A sewer tool runs on four skids round its body. This part joins a skid to a lug on the body's front collar. Other pipe sizes will need the skid further out, so it must be exchangeable. Radii count from the tool's axis.

- Lug: 8 mm thick, ends at radius 126 mm, with two holes for M10, 85 mm apart, at radius 114 mm.
- Skid web: 8 mm thick, flush with the lug, starts at radius 128 mm, with two holes for M10, 85 mm apart, at radius 140 mm.
- Skid rod: 18 mm across, welded along the web's outer edge at radius 152 mm, with no weld beside this part. This part must end short of it.
- A roller 72 mm across turns beside the web. Its axle is at radius 140 mm, 48.5 mm ahead of the front bolts. Its rim runs 7.5 mm off the web's face.
- Loads from the roller, at radius 176 mm and 17.7 mm off that face: 700 N inward and 210 N sideways. Recoil adds 1.4 kN along the pipe, at radius 160 mm.
- Sewage and grit. 160 a year.

A flat strip across the 2 mm gap between lug and web does the job, and a new pipe size then needs only a longer strip. It is laser-cut from S235, tumbled and zinc-plated.

The roller limits the thickness. The plate is 114 mm long and reaches 2 mm under the roller's rim, which runs 7.5 mm off the web. At 6 mm it leaves 1.5 mm free; 8 mm would touch.

That is strong enough. At the gap, the roller's loads bend it with 700 N × 14.7 mm + 210 N × 49 mm = 20.6 N m, or 30 MPa on a section of 114 × 6 mm. The recoil puts about 1 kN on each bolt of the lug's row.

The strip is 49 mm high, from radius 102 to 151 mm, with four holes of 11 mm and corners of 2 mm radius.

The model, in build123d:

```python
"""Front plate."""

from typing import NamedTuple
from build123d import *

BOLT_R = 140  # radius of the row of bolts and axles in a skid
PLATE_L, PLATE_T, PLATE_EDGE, PLATE_CORNER = 114, 6, 11, 2
BOLT_PITCH = 85
BOLT_HOLE = 11


class Collar(NamedTuple):
    x: float
    d: float
    wall: float
    bolt_r: float
    body_d: float


HOUSING_D = 134
FRONT_COLLAR = Collar(x=207, d=168, wall=10, bolt_r=114, body_d=HOUSING_D)


def bolt_row(r, x=0):
    return [(x + side * BOLT_PITCH / 2, r) for side in (-1, 1)]


inner = FRONT_COLLAR.bolt_r - PLATE_EDGE - 1
outer = BOLT_R + PLATE_EDGE
thickness = PLATE_T
rows = [FRONT_COLLAR.bolt_r, BOLT_R]

with BuildPart() as piece:
    with BuildSketch():
        with Locations((0, (inner + outer) / 2)):
            RectangleRounded(PLATE_L, outer - inner, PLATE_CORNER)
        with Locations(*[p for r in rows for p in bolt_row(r)]):
            Circle(BOLT_HOLE / 2, mode=Mode.SUBTRACT)
    extrude(amount=thickness)

result = piece.part
```
